Fingers and stray screws must be kept off the ball screw at the front of a screwdriving robot's lifting unit, and the front should read as one unbroken strip from the unit's foot to near the hood's top. Two arms of the moving slide pass either side of this cover, their inner faces 79 mm apart. The slide's plate moves behind it and a face plate in front, with 8 mm between the two; the mounting surface is 3.5 mm ahead of the slide's plate. M3 threads lie 25 mm either side of the centreline, 8 and 287 mm above the foot's underside. From 276 mm up another panel, 1.5 mm thick and flush with the mounting surface, lies behind the cover; the upper screws pass through it, and its own upper screw heads, 5.7 mm across, sit at 521 mm. Hands may brush it with 10 N. Yearly need: 60.

Only 8 mm separates two moving plates, so the cover has to be thin and flat. Sheet of 1.5 mm DC01 leaves 3.5 mm behind and 3 mm in front. An M3 button head is 1.65 mm high, so the face plate still passes over the lower screws with 1.3 mm to spare.

It is 76 mm wide, which gives each arm 1.5 mm. Folded edges would stiffen it but would take up that space, so it stays a plain strip. Between the screw rows, 279 mm apart, 10 N in the middle bows it about 1 mm, well short of the slide. A hard push of some 35 N would touch.

The strip is 517 mm high and ends 1 mm below the screw heads above it. Four 3.4 mm holes fix it, two at the foot and two at 287 mm; the upper 230 mm has no screws of its own and rests on the panel behind. It is laser-cut, its front edges are broken 0.3 mm, and it is painted.

The strip shields the ball screw from straight ahead only. Above and below the slide, 19.5 mm stays open on each side between its back and the guide rails, and a finger or a stray screw could get in to a bare ball screw there. Sheets outside the arms would not cure this: each arm is 8 mm thick and would still need an 11 mm slot beside the cover, and a screw with an 8 mm head passes that. So the ball screw's designer is asked for two fabric bellows round the screw, glued at both ends, one from the foot to the nut and one from the nut to the top plate. At 20 mm inside and 36 mm outside they clear the 16 mm screw and the 42 mm trough it lies in. Each closes to 50 mm and opens to 170 mm, as the nut comes within 51 mm of the foot and goes as far as 166 mm from the top plate. The heads of the nut's flange screws leave a circle of only 29.5 mm between them, so the upper bellows stands on a ring 20 mm inside, 28 mm outside and 6 mm high. With the nut at its highest, 58 mm below the top plate, that leaves the bellows 52 mm. The cover keeps its shape, but it meets its need only with the bellows in place, so the unit must not be built without them. The model below holds only the cover.

The model, in build123d:

```python
"""Z cover."""

from build123d import *

SHEET = 1.5
EDGE_BREAK = 0.3  # ground on the open edges of the sheets that are too large to tumble
Z_BODY = (95, 74, 260)
Z_BODY_Z = 287
Z_FOOT_H = 16
Z_TOP_H = 22
Z_COVER_W = 76
Z_COVER_SCREWS = 50
HOOD_Z = 552
HOOD_H = 244
HOOD_CAP_T = 8
Z_TOP = Z_BODY_Z + Z_BODY[2]
CLEARANCE = {3: 3.4, 4: 4.5, 5: 5.5, 6: 6.6, 8: 9}
DOWN = (Align.CENTER, Align.CENTER, Align.MAX)
CUT = Mode.SUBTRACT
WAYS = {"+X": (1, 0, 0), "-X": (-1, 0, 0), "+Y": (0, 1, 0), "-Y": (0, -1, 0), "+Z": (0, 0, 1), "-Z": (0, 0, -1)}


def corners(a, b, at=(0, 0)):
    """The corners of an a x b pattern; two points if a or b is 0."""
    return sorted({(at[0] + i * a / 2, at[1] + j * b / 2) for i in (-1, 1) for j in (-1, 1)})


def both(size):
    return -size / 2, size / 2


def spots(way, level, points=((0, 0),)):
    """Places on the face that looks along way, at that level; points are the other two coordinates, in x, y, z order."""
    k = "XYZ".index(way[1])
    return [Plane(origin=(*p[:k], level, *p[k:]), z_dir=WAYS[way]).location for p in points]


def block(x, y, z, mode=Mode.ADD):
    with Locations((sum(x) / 2, sum(y) / 2, sum(z) / 2)):
        Box(abs(x[1] - x[0]), abs(y[1] - y[0]), abs(z[1] - z[0]), mode=mode)


def bore(places, d, depth):
    with Locations(*places):
        Cylinder(d / 2, depth, align=DOWN, mode=CUT)


def break_edges(edges, size):
    if size:
        chamfer(edges, size)


HOOD_SCREWS_Z = (Z_TOP + Z_TOP_H / 2, HOOD_Z + HOOD_H - HOOD_CAP_T / 2)
edge_break = EDGE_BREAK

bottom = Z_BODY_Z - Z_FOOT_H
with BuildPart() as cover:
    block(both(Z_COVER_W), (0, SHEET), (0, HOOD_Z + HOOD_H - HOOD_CAP_T - bottom))
    break_edges(cover.edges().group_by(Axis.Y)[0], edge_break)
    for z in (Z_FOOT_H / 2, HOOD_SCREWS_Z[0] - bottom):
        bore(spots("-Y", 0, corners(Z_COVER_SCREWS, 0, (0, z))), CLEARANCE[3], SHEET)

result = cover.part
```
